Burning charcoal in a small folding grill lies on this piece. Datum: centre of the grill, level with the seats; x lengthwise, y across.

- Seats: four flat tabs on the end panels, at |x| = 155.6 to 161.6 and |y| = 35 to 45.
- The end panels' inner faces are at |x| = 162.5 at seat level, and 2.5 mm closer 10 mm lower.
- Clear half-width between the side walls: 60.5 mm. The floor is 29 mm below the seats.
- It must stop the tabs from moving inward by more than 2 mm, yet never press on them when hot.
- Load: 10 N, evenly spread, at 700 °C.
- Air passes up and ash down; lumps of coal stay.
- It lifts out by hand when cold.
- 30,000 a year.

At 700 °C stainless 430 creeps at roughly 7 to 10 MPa, so depth matters more than thickness. The grid is 0.8 mm sheet, pierced and formed in a die. Flanges along both long sides hang down and make it 14 mm deep. Ten newtons over 316 mm give 395 N·mm and about 5 MPa. Four cross ribs, 2.4 mm deep, keep the plate from dishing between the flanges.

Ears at the corners reach |x| = 160 and lie 4.4 mm onto the tabs. Between them a short flange at each end stands at |x| = 154, 1.6 mm from the tab tips. Growth is 154 × 680 × 12×10⁻⁶ = 1.3 mm, so it bars the tabs without pressing on them.

Fifty 10 mm holes pass air and ash. Two 20 mm holes take a finger. At 118.6 mm overall width the grid clears the walls by over 1 mm a side.

The model, in FreeCAD:

```python
"""Charcoal grid, drawn upside down: x across, y lengthwise, z down from its top face.

The seats are at z = THICK.
"""

import math

import FreeCAD as App
import Part
from FreeCAD import Vector

THICK = 0.8  # sheet
BEND_R, CORNER_R, RELIEF = 1.2, 1, 1
TIP_R = 3  # free corners of the long flanges, which a hand meets
EMBOSS_H, EMBOSS_R = 3 * THICK, 1.5  # ribs, with flanks of 45 degrees
TAB_Y = 40
GRID_L, GRID_W = 320, 114.6
GRID_FLANGE, GRID_FLANGE_L = 12, 314
GRID_END, GRID_END_X = 4, 151  # leaves room to grow when hot
GRID_HOLE, GRID_PITCH, GRID_COUNT = 10, 20, (5, 2)  # in each bay
BAY, BAYS, RIB_L, RIB_W = 52, 5, 104, 4  # ribs between the bays keep it from dishing
FINGER_D, FINGER_X = 20, 136  # to lift it by


def spread(pitch, count):
    """Evenly pitched positions, centred on zero."""
    return [pitch * (i - (count - 1) / 2) for i in range(count)]


GRID_HOLES = [
    (x, bay + y)
    for bay in spread(BAY, BAYS)
    for x in spread(GRID_PITCH, GRID_COUNT[0])
    for y in spread(GRID_PITCH, GRID_COUNT[1])
]
FINGER_HOLES = [(0, -FINGER_X), (0, FINGER_X)]
RIBS = (RIB_L, RIB_W, spread(BAY, BAYS - 1))
GRID_FLANGES = [
    *[(GRID_W / 2, way, GRID_FLANGE, GRID_FLANGE_L, TIP_R) for way in (0, 180)],
    *[(GRID_END_X + RELIEF, way, GRID_END, 2 * (TAB_Y - RELIEF), CORNER_R) for way in (90, 270)],
]


def edges_at(shape, z):
    """Edges whose centre lies on the level z."""
    return [e for e in shape.Edges if abs(e.CenterOfMass.z - z) < 1e-6]


def flange(bend, way, height, length, tip):
    """Sheet with a short flat foot, turned up where the bend starts."""
    outer = BEND_R + THICK
    top = outer + height
    y = -length / 2

    def on_bend(radius, angle):
        a = math.radians(angle)
        return Vector(bend + radius * math.sin(a), y, outer - radius * math.cos(a))

    foot = [Vector(bend - RELIEF, y, THICK), Vector(bend - RELIEF, y, 0)]
    tips = [Vector(bend + outer, y, top), Vector(bend + BEND_R, y, top)]
    profile = Part.Wire([
        Part.makePolygon([on_bend(BEND_R, 0), *foot, on_bend(outer, 0)]),
        Part.Arc(*[on_bend(outer, a) for a in (0, 45, 90)]).toShape(),
        Part.makePolygon([on_bend(outer, 90), *tips, on_bend(BEND_R, 90)]),
        Part.Arc(*[on_bend(BEND_R, a) for a in (90, 45, 0)]).toShape(),
    ])
    sheet = Part.Face(profile).extrude(Vector(0, length, 0))
    corners = [e for e in edges_at(sheet, top) if abs(e.CenterOfMass.y) > length / 2 - 1e-6]
    return sheet.makeFillet(tip, corners).rotated(Vector(0, 0, 0), Vector(0, 0, 1), way)


def emboss(z, length, width, ys):
    """Raised forms that stand on the level z, with a flat top of this length and width.

    Each has a straight root, one sheet thick, below that level.
    """
    base_l, base_w = length + 2 * EMBOSS_H, width + 2 * EMBOSS_H
    bottom, top = z - THICK, z + EMBOSS_H
    forms = []
    for y in ys:
        form = Part.makeBox(base_l, base_w, top - bottom, Vector(-base_l / 2, y - base_w / 2, bottom))
        form = form.makeFillet(EMBOSS_R + EMBOSS_H, edges_at(form, (bottom + top) / 2))
        forms.append(form.makeChamfer(EMBOSS_H, edges_at(form, top)))
    return forms


def holes(diameter, points):
    """Cylinders that pierce the sheet."""
    return [Part.makeCylinder(diameter / 2, THICK, Vector(x, y, 0)) for x, y in points]


grid = Part.makeBox(GRID_W, GRID_L, THICK, Vector(-GRID_W / 2, -GRID_L / 2, 0))
notch = GRID_L / 2 - GRID_END_X
grid = grid.cut([
    Part.makeBox(2 * TAB_Y, notch, THICK, Vector(-TAB_Y, y, 0)) for y in (-GRID_L / 2, GRID_END_X)
])
corners = [e for e in edges_at(grid, THICK / 2) if abs(e.CenterOfMass.y) > GRID_L / 2 - 1e-6]
grid = grid.makeFillet(CORNER_R, corners)
grid = grid.cut(holes(GRID_HOLE, GRID_HOLES) + holes(FINGER_D, FINGER_HOLES))
grid = grid.multiFuse([flange(*f) for f in GRID_FLANGES] + emboss(THICK, *RIBS))
grid = grid.cut(emboss(0, *RIBS)).removeSplitter()

result = grid
Part.show(result)
```
